This part closes a heating bath from below and lets it slide. Datum: the bench, on the bath's axis; x is the sliding direction, outward.

- The bath stands over a base whose deck is at height 43 and ends at x 93; beyond it is bench. Two grooves at y ±70, 4 deep and 5 wide at the floor, run from x -112 to 88. They must limit the slide to 160 mm.
- Jacket: 286 across outside, wall 1.21, lower edge at 62.
- Three M4 ties on a 55 mm radius at 0, 120 and 240 degrees. Their spacer sleeves end at 59.2, the studs at 50.
- A 6 mm reset rod at x 0, y -18, with an 8 mm shoulder resting at 66, is pushed from below.

The filled bath weighs about 80 N. Tie seats reach 120 °C; mains parts lie above. Spills must run out. 3,000 a year.

Warm tie seats and mains parts above call for a stiff, flame-retardant plastic: PBT-GF30 V0, moulded with 3.5 mm walls.

Most of the bath stands over the base and the rest over the bench, so the foot has two levels. Its floor passes 2 mm above the deck. Beyond x 95 a skirt drops to the bench, over 200 mm wide where it begins. With two runners in the grooves it gives a broad three-point stance. Each runner is 40 mm long, because the 200 mm groove less 160 mm of travel leaves that.

The tie nuts sit in 15 mm wells, deep enough that the studs end 5 mm above the floor's underside and never touch the deck. A tube with a 6.9 mm bore guides the reset rod and ends at 66 as its seat. A 4 mm high spigot centres the jacket, with 0.8 mm of play. Three 4.4 mm drains let spills out of the upper floor. A fourth, in the skirt, opens flat against the bench, which by itself would shut it: some 5,300 mm² by 45 mm, or 0.24 litre, could stand there before the upper drains take over. So the skirt's underside has a channel 5 mm wide and 1.5 mm deep from this drain to the outer edge, which leaves 2 mm of floor above it. The roots of runners and tube are rounded by 0.7 mm.

The part in build123d (millimetres):

```python
"""Bath foot."""

from math import cos, radians, sin, tan
from build123d import *

CUT = Mode.SUBTRACT
THIN = 1.21
ROOT_R = 0.7


def polar(r, angle):
    return r * cos(radians(angle)), r * sin(radians(angle))


DECK = 43
GROOVE_X = (75, 275)
GROOVE_Y = 70
GROOVE_H = 4
BATH_TRAVEL = 160
BATH_X = 187
BATH_R = 143
JACKET_Z, BATH_FLOOR, SKIRT_X, WELL_Z, FOOT_WALL = (62, 221), DECK + 2, 95, 55.7, 3.5
RUNNER_X, RUNNER_L = GROOVE_X[0] - BATH_X, GROOVE_X[1] - GROOVE_X[0] - BATH_TRAVEL  # it stands on two runners and its skirt
TIES = [polar(55, a) for a in (0, 120, 240)]
CUTOUT_AT = (0, -18)
DRAINS = [(-125, 0), (0, -125), (0, 125), (120, 0)]
RESET_SEAT = 66


def outline(points):
    """A face through (x, y); (x, y, R) rounds that corner; (x, y, xm, ym) is reached by an arc through (xm, ym)."""
    edges = [Edge.make_three_point_arc(a[:2], b[2:4], b[:2]) if len(b) > 3 else Edge.make_line(a[:2], b[:2]) for a, b in zip(points, points[1:] + points[:1])]
    face = Face(Wire(edges))
    for p in points:
        if len(p) % 2:
            face = face.fillet_2d(p[-1], [face.vertices().sort_by_distance((*p[:2], 0))[0]])
    return face if face.normal_at().Z > 0 else -face


def oblong(x0, x1, y0, y1, *radius):
    return [(x0, y0, *radius), (x1, y0, *radius), (x1, y1, *radius), (x0, y1, *radius)]


def inset(points, by):
    return Face(outline(points).outer_wire().offset_2d(-by, Kind.INTERSECTION)) if by else outline(points)


def prism(points, z0, z1, draft=0, mode=Mode.ADD, plane=Plane.XY, less=0):
    """An extrusion that narrows from z0 to z1 by its draft."""
    face, way = plane.offset(z0) * inset(points, less), plane.z_dir * (z1 - z0)
    face = face if face.normal_at().dot(way) > 0 else -face
    add(Solid.extrude_taper(face, way, draft) if draft else Solid.extrude(face, way), mode=mode)


def revolved(profile, mode=Mode.ADD):
    add(Solid.revolve(Plane.XZ * outline(profile), 360, Axis.Z), mode=mode)


def turned(side, mode=Mode.ADD):
    """All that lies between a side profile (r, z) and the axis."""
    revolved([(0, side[0][1]), *side] + [(0, side[-1][1])] * (side[-1][0] > 0), mode)


def post(d, z0, z1, draft=0, mode=Mode.ADD, at=((0, 0),)):
    with Locations(*at):
        turned([(d / 2, z0), (d / 2 - abs(z1 - z0) * tan(radians(draft)), z1)], mode)


def holes(d, z0, z1, at=((0, 0),)):
    post(d, z0, z1, 0, CUT, at)


def creases(part, hollow=False):
    """The sharp edges of a part: its ridges, or its hollow corners."""
    normals = {}
    for face in part.faces():
        for edge in face.edges():
            normals.setdefault(edge, []).append(face.normal_at(edge @ 0.5))
    return ShapeList(e for e, n in normals.items() if n[0].get_angle(n[-1]) > 5 and part.is_inside(e @ 0.5 + (n[0] - n[-1]).normalized() / 20) == hollow)


def foot_body(wall=0):
    with BuildPart() as body:
        post(2 * (BATH_R - wall), JACKET_Z[0], wall, 1)
        prism([(-150, -1), (SKIRT_X + wall + 1, -1), (SKIRT_X + wall, BATH_FLOOR + wall, 1 + wall), (-150, BATH_FLOOR + wall)], -150, 150, mode=CUT, plane=Plane.XZ)
        post(15 + 2 * wall, BATH_FLOOR, WELL_Z + wall, 2, CUT, TIES)
    return body.part


inside = BATH_R - THIN - 0.8
with BuildPart() as room:
    add(foot_body(FOOT_WALL))
    fillet(creases(room.part).filter_by_position(Axis.Z, 0, WELL_Z), FOOT_WALL / 2)
with BuildPart() as foot:
    add(foot_body())
    add(room.part, mode=CUT)
    revolved([(BATH_R - FOOT_WALL, JACKET_Z[0]), (inside, JACKET_Z[0]), (inside - 0.2, JACKET_Z[0] + 4), (BATH_R - FOOT_WALL + 0.1, JACKET_Z[0] + 4)])
    with Locations((RUNNER_X, -GROOVE_Y), (RUNNER_X, GROOVE_Y)):
        prism(oblong(0, RUNNER_L, -1.7, 1.7), BATH_FLOOR, DECK - GROOVE_H, 2)
    holes(5, WELL_Z, WELL_Z + FOOT_WALL, TIES)
    post(11.4, BATH_FLOOR, RESET_SEAT, 1, at=[CUTOUT_AT])  # guides the reset rod, which a pen pushes from below
    fillet(creases(foot.part, hollow=True), ROOT_R)
    post(6.9, RESET_SEAT, BATH_FLOOR, 0.6, CUT, [CUTOUT_AT])
    for x, y in DRAINS:
        floor = BATH_FLOOR * (x < SKIRT_X)
        post(4.4, floor + FOOT_WALL, floor, 3, CUT, [(x, y)])
    prism(oblong(DRAINS[-1][0] - 2.5, BATH_R + 1, -2.5, 2.5), 0, 1.5, 3, CUT)  # the bench would shut the skirt's drain without this channel

result = foot.part
```
